- Turns a vertical drive stem's motion through 90° to a wheel axle, ratio 22:12, at 112 rpm.
- Datum: the point where the two axes cross, z up along the stem.
- Mating pinion: 12 straight teeth, module 0.6, 20° pressure angle, face 2.5.
- Stem: ends at z 4.8, 4.9 across, with two flats 4 apart over its last 3 mm. It has a cored hole for a 2.3 × 6 tapping screw, head 4.4 across and 1.9 high.
- The axle below is 2.4 thick. Nothing may come lower than z 1.5 near the middle.
- Housing: side walls at x ±7.7, roof at z 7.9. It turns freely about the stem, and only this gear keeps it from falling out when the robot is lifted.
- Torque: about 10 mN m when the robot meets a wall, 107 when the wheels are held by hand, for seconds. Greased, some dust.
- Yearly need 300,000.

Acetal suits a small greased gear, and moulding gives the teeth at no extra cost. The ratio and the pinion fix 22 teeth of module 0.6, 13.8 mm over the tips, with 0.8 mm to each side wall.

In a hand jam the tooth force is 107 / 5.5 mm = 19.5 N. With a mean module of 0.5 and a form factor of 0.40 the root sees 19.5 / (2.5 × 0.5 × 0.40) = 39 MPa, below acetal's yield of about 65.

A hub 7.4 mm across rises to z 7.6, 0.3 under the roof. The housing comes down on it when the robot is lifted, and the screw then carries both. Its socket grips the stem's flats over 2.8 mm with 0.1 of play. The screw clamps a 1.2 mm web against the stem's end. Its head sits in a shallow 5 mm recess and ends at z 1.7, clear of the axle.

CAD program (CadQuery, mm):

```python
"""Bevel gear."""

from math import acos, atan, cos, degrees, hypot, pi, radians, sin, tan
import cadquery as cq

DRAFT = 1
CLEAR_D = 2.6
COUNTERBORE_D = 5
WHEEL_R = 11
STEM_D, STEM_FLATS, STEM_END, KEY_L = 5, 4, 15.8, 2.8
BEVEL_MODULE, BEVEL_TEETH, PINION_TEETH, BEVEL_FACE, BEVEL_WEB = 0.6, 22, 12, 2.5, 1.2
BACKLASH = 0.12
PRESSURE_ANGLE = 20


def polar(radius, angle):
    return radius * cos(radians(angle)), radius * sin(radians(angle))


def flatted(d, flats, z0, z1):
    """A round bar from z0 to z1 with a flat at `flats` from its axis, on both sides."""
    plane = cq.Workplane("XY", origin=(0, 0, z0))
    return plane.circle(d / 2).extrude(z1 - z0).intersect(plane.rect(2 * d, 2 * flats).extrude(z1 - z0))


def flank(module, teeth):
    """(radius, half the tooth's angle) along an involute flank: root, start of the involute, pitch circle, tip."""
    pitch = module * teeth / 2
    base, root = pitch * cos(radians(PRESSURE_ANGLE)), pitch - 1.25 * module

    def involute(radius):
        angle = acos(min(base / radius, 1))
        return tan(angle) - angle

    half = (pi * module - BACKLASH) / 4 / pitch + involute(pitch)
    points = [(r, degrees(half - involute(r))) for r in (max(base, root + 0.05), pitch, pitch + module)]
    return [(root, points[0][1] * points[0][0] / root * 1.02), *points]


def bevel_teeth(teeth, mate, back):
    """A straight bevel gear above its apex at the origin, with a tooth on +x and its back face at z = back."""
    cone, reach = atan(teeth / mate), BEVEL_MODULE * hypot(teeth, mate) / 2
    spread = teeth / cos(cone)
    pitch, inner = BEVEL_MODULE * spread / 2, 1 - BEVEL_FACE / reach

    def on_back_cone(height, size=1):
        return size * (reach * sin(cone) + height * cos(cone)), size * (reach * cos(cone) - height * sin(cone))

    tip, toe, heel = on_back_cone(BEVEL_MODULE), on_back_cone(BEVEL_MODULE, inner), on_back_cone(-1.6 * BEVEL_MODULE, inner)
    blank = (
        cq.Workplane("XZ")
        .polyline([(0, heel[1]), heel, toe, tip, (tip[0] - 0.03, back), (0, back)])
        .close()
        .revolve(360, (0, 0, 0), (0, 1, 0))
    )

    side = [polar(r, 180 / spread - a) for r, a in flank(BEVEL_MODULE, spread)]
    side.append((2 * side[3][0] - side[2][0], 2 * side[3][1] - side[2][1]))
    sections = []
    for size in (0.8 * inner, 1.35):
        x, z = on_back_cone(0, size)
        plane = cq.Plane(origin=(x, 0, z), xDir=(cos(cone), 0, -sin(cone)), normal=(sin(cone), 0, cos(cone)))
        left, right = ([(size * (u - pitch), s * size * v) for u, v in side] for s in (1, -1))
        sections.append(
            cq.Workplane(plane)
            .moveTo(*left[0])
            .lineTo(*left[1])
            .threePointArc(left[2], left[3])
            .lineTo(*left[4])
            .lineTo(*right[4])
            .lineTo(*right[3])
            .threePointArc(right[2], right[1])
            .lineTo(*right[0])
            .close()
            .val()
        )
    space = cq.Solid.makeLoft(sections, True)
    spaces = [
        space.rotate(cq.Vector(0, 0, 0), cq.Vector(0, 0, 1), (i + 0.5) * 360 / teeth)
        for i in range(teeth)
    ]
    return blank.newObject([blank.val().cut(*spaces)]).clean()


BEVEL_BACK = STEM_END - WHEEL_R + 0.3


def make_bevel_gear():
    floor = STEM_END - WHEEL_R
    top = floor + KEY_L
    hub = (
        cq.Workplane("XY", origin=(0, 0, BEVEL_BACK))
        .circle((STEM_D + 2.4) / 2)
        .extrude(top - BEVEL_BACK, taper=DRAFT)
    )
    return (
        bevel_teeth(BEVEL_TEETH, PINION_TEETH, BEVEL_BACK)
        .union(hub)
        .cut(flatted(STEM_D, STEM_FLATS / 2 + 0.05, floor, top))
        .cut(cq.Workplane("XY").circle(COUNTERBORE_D / 2).extrude(floor - BEVEL_WEB))
        .cut(cq.Workplane("XY").circle(CLEAR_D / 2).extrude(floor))
    )


result = make_bevel_gear()
```
